- Covers the round pocket in a robot's lower arm where the elbow joint's screws and a grease nipple lie.
- The pocket is about 94 mm across at its mouth. Round it is a machined seat, 117 mm across.
- Four M4 threads in the seat, on a 105 mm circle, at 45° to the arm's length.
- Everything in the pocket ends at least 15 mm below the seat.
- Spatter and grinding dust fall on it; it carries no load beyond a knock.
- It comes off each time the joint is greased.
- The arm is painted aluminium and swings fast, so weight counts.
- 400 a year.

This is a lid against spatter and dust that a fitter removes with one key, so a flat disc is enough. Nothing in the pocket reaches the seat, and no dome is needed.

I cut it from 2 mm 5052-H32 sheet. That resists a knock over a 94 mm opening, weighs little, and matches the arm's metal, so the joint doesn't corrode as it might under steel. The disc is 116 mm across and drops into the 117 mm seat with 0.5 mm to spare all round.

Four 4.5 mm holes on the 105 mm circle leave 3.25 mm of metal to the rim and about the same to the pocket's edge. Laser cutting needs no tool, tumbling takes off the sharp edge, and a white powder coat follows.

The model, in CadQuery:

```python
"""Hub cover."""

import cadquery as cq

CLEARANCE = {3: 3.4, 4: 4.5, 5: 5.5, 6: 6.6, 8: 9, 10: 11, 12: 13.5}

HUB_COVER_D = 116
HUB_COVER_THICK = 2

result = (
    cq.Workplane("XY")
    .circle(HUB_COVER_D / 2)
    .extrude(HUB_COVER_THICK)
    .faces(">Z")
    .workplane(origin=(0, 0, HUB_COVER_THICK))
    .polarArray(105 / 2, 45, 360, 4)
    .hole(CLEARANCE[4])
)
```
